At the top of a robot's upper arm, a housing holds the elbow's drive square to the arm. Distances count from the crossing of elbow axis and arm axis. The arm is a tube, 137.5 mm bore, that ends 115 mm below, with twelve M6 screws at 133 and an 8 mm dowel. The drive's flange, 175 mm across with twelve M6 on a 158 mm circle, bears 109 mm out along the elbow axis; its body is 146 mm across, then 122, and runs to 83 mm past the arm's axis. The next link, 200 mm across, turns from 120 mm. The drive's rear must be serviced from the far side, under a 148 mm cover with four M3 screws on a 136 mm circle. A collar in two halves hides the tube's screws; it is held to the face at 115 mm by four M3 on a 160 mm circle, 30° either side of the plane square to the elbow axis. Elbow torque peaks at 484 N m, and the tube joint bends with about 700 in a stop. 300 a year, splash-proof.

Two hollow barrels crossing at a right angle call for a casting. At 300 a year that means A356 in sand, with one core through all three openings.

The drive side is bored 176 mm for the flange and 146 for the body, in one clamping with the screw circle. The mouth ends 119 mm out, 1 mm short of the next link, with a rebate for a rubber seal. On the far side the opening is 126 mm, so the drive's 122 mm rear end comes out without removing the drive.

The barrel's wall is 5 mm and the neck's 6. The spigot for the tube is turned to 137.4 mm and cored to 118. Its 9.7 mm wall is there for the M6 threads: 700 N m gives only about 6 MPa. The dowel is pressed into the spigot and fixes the elbow's angle to the tube.

CAD program (CadQuery, mm):

```python
"""Elbow housing."""

import math
import cadquery as cq

UPPER_ARM = 845
SEAM = 1
SEAM_RING_T = 5
PLAY = 0.04
PRESS = 0.02
COLUMN_R = 100
ELBOW_MOUTH = 119
ELBOW_R = COLUMN_R
TUBE_D = 146
TUBE_WALL = 5
TUBE_TO = 730
TUBE_BORE = TUBE_D - 2 * TUBE_WALL
TUBE_SOCKET = TUBE_BORE + 1.5
ELBOW_BARREL = [(ELBOW_R, -ELBOW_MOUTH), (99, -55), (96, 0), (90, 55), (77, 96)]
ELBOW_NECK = [(85, TUBE_TO - UPPER_ARM), (87, -80), (87, -20)]
ELBOW_COLLAR_SCREWS = (80, 30)
ELBOW_CAP = ((74, 0), (70, 11), (61, 22), (49, 29))
CAP_SUNK = 2.5
CAP_RIM = 11
CAP_SCREW_IN = 6
WALL, THIN_WALL, STOCK, PRINT, LEAD_IN = 6, 5, 2.5, 35, 0.6  # each room runs on outside as a core print
ELBOW_SPIGOT_L = 38
TUBE_SCREWS = 12
TUBE_DOWEL = 8
ELBOW_SCREW_Z = 712
FLANGE_SCREWS = 12


class LARGE:
    """One size of drive cartridge. Its axis is z, a housed reducer's flange seats on z = 0, and the output looks up"""
    od, pcd, m = 175, 158, 6
    carrier, carrier_t, lip, seat_t = 146, 6, 4, 14
    seam_in, seam_r = 92, COLUMN_R


PITCH = {3: 0.5, 6: 1}


def turn_x(degrees):
    return cq.Location((0, 0, 0), (1, 0, 0), degrees)


BELOW, NEAR, FAR = turn_x(180), turn_x(90), turn_x(-90)  # axes along -z, -y and +y


def lift(z):
    return cq.Location((0, 0, z))


def spin(degrees):
    return cq.Location((0, 0, 0), (0, 0, 1), degrees)


def polar(r, degrees, z=0):
    return r * math.cos(math.radians(degrees)), r * math.sin(math.radians(degrees)), z


def angles(count, start=0):
    return [start + 360 * k / count for k in range(count)]


def circle(pcd, count):
    """Places on a bolt circle; they straddle x."""
    return [polar(pcd / 2, a) for a in angles(count, 180 / count)]


def turned(outline, at):
    """A solid of revolution about z."""
    solid = cq.Workplane("XZ").polyline(outline).close().revolve(360, (0, 0, 0), (0, 1, 0))
    return cq.Workplane(obj=solid.val().moved(at))


def rounding(curve, near, far, line, radius):
    """A fillet between a curve's near end and the line there: its parameter on the curve, then its points from curve to line."""
    normal = cq.Vector(0, -1, 0)
    corner = curve.positionAt(near, mode="parameter")
    inward = normal.cross(line).normalized()
    for _ in range(60):
        u = (near + far) / 2
        spot = curve.positionAt(u, mode="parameter")
        centre = spot + normal.cross(curve.tangentAt(u, mode="parameter")) * radius
        if (centre - corner).dot(inward) < radius:
            near = u
        else:
            far = u
    foot = centre - inward * radius
    middle = centre + (spot + foot - centre * 2).normalized() * radius
    return u, spot, middle, foot


def barrel(rows, at, before=(), after=()):
    """A smooth solid of revolution through the rows; straight corners may lead into and out of them."""
    outline = [cq.Vector(r, 0, z) for r, z in [*before, *rows, *after]]
    lead_in, lead_out = outline[:len(before)], outline[len(before) + len(rows):]
    spots = outline[len(before):len(before) + len(rows)]

    params = [0.0]
    for p, q in zip(rows, rows[1:]):
        params.append(params[-1] + math.dist(p, q))
    curve = cq.Edge.makeSpline(spots, parameters=params)

    start, end = params[0], params[-1]
    first, last = spots[0], spots[-1]
    arcs = []
    if lead_in:
        start, spot, middle, first = rounding(curve, params[0], params[-1], spots[0] - lead_in[-1], 3)
        arcs.append(cq.Edge.makeThreePointArc(first, middle, spot))
    if lead_out:
        end, spot, middle, last = rounding(curve, params[-1], params[0], lead_out[0] - spots[-1], 3)
        arcs.append(cq.Edge.makeThreePointArc(spot, middle, last))

    corners = [last, *lead_out, cq.Vector(0, 0, outline[-1].z), cq.Vector(0, 0, outline[0].z), *lead_in, first]
    lines = [cq.Edge.makeLine(p, q) for p, q in zip(corners, corners[1:])]
    section = cq.Face.makeFromWires(cq.Wire.assembleEdges([curve.trim(start, end), *arcs, *lines]))
    solid = cq.Workplane("XZ").add(section).revolve(360, (0, 0, 0), (0, 1, 0))
    return cq.Workplane(obj=solid.val().moved(at))


def inside(rows, wall, z0, z1):
    """Rows from z0 to z1 that lie one wall within the given ones."""
    curve = cq.Edge.makeSpline([cq.Vector(r, z, 0) for r, z in rows])
    fine = [(curve.positionAt(k / 120), curve.tangentAt(k / 120)) for k in range(121)]
    inner = []
    for k in range(6):
        z = z0 + (z1 - z0) * k / 5
        point, tangent = min(fine, key=lambda spot: abs(spot[0].y - z))
        inner.append((point.x - wall / tangent.y, z))
    return inner


def tapped(body, plane, places, m, length):
    """Tapped holes that go in against the plane's normal."""
    pitch = PITCH[m]
    return (
        body.copyWorkplane(cq.Workplane(plane))
        .pushPoints(places)
        .cboreHole(m - pitch, m, length, length + 2 * pitch)
    )


def bored(at, bores):
    """What machining takes out of an end at z = 0: bores of (radius, depth), each within the last; the first gets a lead-in."""
    outline, z = [(0, 1), (bores[0][0] + LEAD_IN + 1, 1)], -LEAD_IN
    for r, depth in bores:
        outline, z = outline + [(r, z), (r, -depth)], -depth
    return turned(outline + [(0, z)], at * spin(7))


def rebated(at, r, length, outer):
    """What machining takes off round a spigot or rebate, with a lead-in."""
    return turned([(r - LEAD_IN - 1, 1), (outer + 4, 1), (outer + 4, -length), (r, -length), (r, -LEAD_IN)], at * spin(7))


def drive_seat_room(d, z):
    """The cored opening under a drive's seat, where the reducer's flange lies at z."""
    return [
        (d.carrier / 2 - STOCK, z - d.carrier_t - d.seat_t + 2),
        (d.carrier / 2 - STOCK, z - d.carrier_t + STOCK),
        (d.od / 2 + 0.5 - STOCK, z - d.carrier_t + STOCK + 1),
        (d.od / 2 + 0.5 - STOCK, z + d.lip + PRINT),
    ]


def cap_room(cap, z, lip=10):
    return [(cap[0][0] - CAP_RIM, z - lip), (cap[0][0] - CAP_RIM, z + PRINT)]


def flipped(corners):
    return [(r, -z) for r, z in reversed(corners)]


def cast_spigot(r, shoulder_r, length, at):
    return turned([(0, 0), (shoulder_r - 0.3, 0), (r + STOCK, 6), (r + STOCK, length), (0, length)], at * spin(90))


ELBOW_SHOULDER = TUBE_TO - UPPER_ARM
ELBOW_SPIGOT_END = ELBOW_SHOULDER - ELBOW_SPIGOT_L
ELBOW_RIM = ELBOW_BARREL[-1][1]


def elbow_skin():
    root = cq.selectors.BoxSelector((-100, -100, -112), (100, 100, -25), boundingbox=True)
    return (
        barrel(ELBOW_BARREL, NEAR * spin(90))
        .union(barrel(ELBOW_NECK, spin(90)))
        .edges(root)
        .fillet(12)
        .union(cast_spigot(TUBE_SOCKET / 2, ELBOW_NECK[0][0], ELBOW_SPIGOT_L, lift(ELBOW_SHOULDER) * BELOW))
    )


def elbow_room():
    seat_z, bore = ELBOW_MOUTH - LARGE.lip, TUBE_BORE / 2 - 9
    main = barrel(
        inside(ELBOW_BARREL, THIN_WALL, 23 - seat_z, ELBOW_RIM - 18),
        NEAR * spin(90),
        flipped(drive_seat_room(LARGE, seat_z)),
        cap_room(ELBOW_CAP, ELBOW_RIM),
    )
    neck = barrel(
        inside(ELBOW_NECK, WALL, ELBOW_SHOULDER + 14, -22),
        spin(90),
        [(bore, ELBOW_SPIGOT_END - PRINT), (bore, ELBOW_SHOULDER + 5)],
    )
    return main.union(neck)


def elbow_seats(body):
    d = LARGE
    mouth = FAR * lift(ELBOW_MOUTH) * spin(90)
    seat_depth = d.lip + d.carrier_t
    return (
        body.cut(bored(mouth, [(d.od / 2 + 0.5, seat_depth), (d.carrier / 2, seat_depth + d.seat_t + 2)]))
        .cut(rebated(mouth, d.seam_in, SEAM_RING_T - SEAM, d.seam_r))
        .cut(bored(NEAR * lift(ELBOW_RIM), [(ELBOW_CAP[0][0] + 0.3, CAP_SUNK)]))
        .cut(rebated(lift(ELBOW_SPIGOT_END) * BELOW, TUBE_SOCKET / 2 - PLAY, ELBOW_SPIGOT_L, ELBOW_NECK[0][0]))
    )


def on_spigot(degrees):
    """A plane on the spigot that looks outward."""
    return cq.Plane(polar(TUBE_SOCKET / 2, degrees, ELBOW_SCREW_Z - UPPER_ARM), (0, 0, 1), polar(1, degrees))


def elbow_holes(body):
    drive_face = cq.Plane((0, ELBOW_MOUTH - LARGE.lip - LARGE.carrier_t, 0), (1, 0, 0), (0, 1, 0))
    body = tapped(body, drive_face, circle(LARGE.pcd, FLANGE_SCREWS), LARGE.m, LARGE.seat_t + 2)

    cap_face = cq.Plane((0, CAP_SUNK - ELBOW_RIM, 0), (1, 0, 0), (0, -1, 0))
    body = tapped(body, cap_face, circle(2 * (ELBOW_CAP[0][0] - CAP_SCREW_IN), 4), 3, 8)

    for a in angles(TUBE_SCREWS, 15):
        body = tapped(body, on_spigot(a), [(0, 0)], 6, 12)
    body = body.copyWorkplane(cq.Workplane(on_spigot(0))).pushPoints([(0, 0)]).hole(TUBE_DOWEL - PRESS, 12)

    collar_face = cq.Plane((0, 0, ELBOW_SHOULDER), (1, 0, 0), (0, 0, -1))
    r, a = ELBOW_COLLAR_SCREWS
    return tapped(body, collar_face, [polar(r, b) for b in (a, 180 - a, 180 + a, 360 - a)], 3, 7)


def make_elbow_housing():
    return elbow_holes(elbow_seats(elbow_skin().cut(elbow_room())))


result = make_elbow_housing()
```
